- Datum: x from the unit's middle, y forward from its rear, z from the bench.
- Job: support the coolant tank of a bench-top chiller high above its pump. The housing's cover holds the tank's top.
- Tank: 120 x 60 mm, centred at (0, 47), in a 5 mm foam jacket whose underside lies at z 212.
- Through the jacket's floor come two hose stubs, 8 mm across, at (46, 42) and (24, 56.5). A level switch's nut, 13 mm across flats, comes through at (-30, 47) and reaches down to z 209. The switch's leads are already attached.
- Air duct: an upright metal wall with its rear face at y 85.2. It has M3 screw points at x -44 and 4, z 288.5, driven from the rear.
- Load: the full tank weighs about 0.5 kg. Carrying strength is set at four times the weight, 20 N.
- Damp air, possible drips. 3,000 a year.

The only firm wall near the tank is the duct, so the shelf hangs on it. It is one strip of 1.5 mm 5052 aluminium, 116 mm wide, laser cut and folded. The back leg rises to the two screw points, the floor carries the jacket, and a lip 13 mm high stops the tank from sliding off toward the rear.

The tank's weight acts 37 mm from the back leg. At 20 N the bend sees 20 x 37 / (116 x 1.5² / 6) = 17 MPa, and 5052-H32 yields near 190 MPa. No brackets are needed at the sides.

The hose stubs pass through 10.5 mm holes with 1.25 mm to spare all round. The level switch's nut needs an 18 mm hole, as it is 15 mm across its corners. From that hole an 8 mm slot runs out to the side edge, so the attached leads slip in sideways and needn't be threaded through.

The part in build123d (millimetres):

```python
"""Tank shelf. It hangs on the duct and carries the tank under the cover's screws."""

from math import radians, tan
from build123d import *

Y = Vector(0, 1, 0)
Z = Vector(0, 0, 1)
SIDES = (-1, 1)
BASE_Z = 4
CORE = Vector(-20, 148, 161)
SINK_L = 122
FOAM_T = 5
SHEET = 1.5
CLEAR_D = 3.6
DECK = BASE_Z + SHEET
DUCT_PLAY = 0.3  # between the duct's walls and the heat sinks inside it, on each side
DUCT_TOP = 298
DUCT_HALF = SINK_L / 2 + DUCT_PLAY + SHEET
REAR_LEG = CORE.Y - DUCT_HALF
BAFFLE_Z, BAFFLE_SCREW, BAFFLE_SCREW_X = 118.5, 9, 24
COUPLING_Y = 56.5
NECK_Y = 47
TANK_W = 120
TANK_L = 60
TANK_Z = 217
STUB_D = 8
PUMP = Vector(46, 42, DECK)
RETURN_X = 24
FLOAT_X = -30


def cut(*solids):
    add(list(solids), mode=Mode.SUBTRACT)


def block(x0, x1, y0, y1, z0, z1):
    return Solid.make_box(x1 - x0, y1 - y0, z1 - z0, Plane((x0, y0, z0)))


def rod(at, way, d, length, draft=0):
    """A pin, boss or hole that narrows along its way by the draft."""
    plane = Plane(at, z_dir=way)
    if draft:
        return Solid.make_cone(d / 2, d / 2 - length * tan(radians(draft)), length, plane)
    return Solid.make_cylinder(d / 2, length, plane)


def bent(plane, points, start, end):
    """Sheet along a middle line, with an inside bend radius of one thickness."""
    with BuildPart() as p:
        with BuildSketch(plane.offset(start)):
            with BuildLine():
                FilletPolyline(points, radius=1.5 * SHEET)
            trace(line_width=SHEET)
        extrude(amount=end - start, dir=plane.z_dir)
    return p.part


def through(at, way, d):
    return rod(Vector(at) - way * 2 * SHEET, way, d, 4 * SHEET)


BAFFLE_SCREWS = [(CORE + (u * BAFFLE_SCREW_X, s * DUCT_HALF, t * (BAFFLE_Z + BAFFLE_SCREW)), Y * s) for t in SIDES for s in SIDES for u in SIDES]
TANK_PORTS = [(PUMP.X, PUMP.Y - NECK_Y), (RETURN_X, COUPLING_Y - NECK_Y)]

back, lip, z = REAR_LEG - SHEET / 2, NECK_Y - TANK_L / 2 - FOAM_T, TANK_Z - FOAM_T - SHEET / 2
with BuildPart() as p:
    add(bent(Plane.YZ, [(lip, z + 14), (lip, z), (back, z), (back, DUCT_TOP)], 2 - TANK_W / 2, TANK_W / 2 - 2))
    cut(*[through(at, way, CLEAR_D) for at, way in BAFFLE_SCREWS[4:6]])
    cut(through((FLOAT_X, NECK_Y, z), Z, 18), *[through((x, NECK_Y + y, z), Z, STUB_D + 2.5) for x, y in TANK_PORTS])
    cut(block(-TANK_W / 2, FLOAT_X, NECK_Y - 4, NECK_Y + 4, z - SHEET, z + SHEET))  # the level switch's leads slip in from the side

result = p.part
```
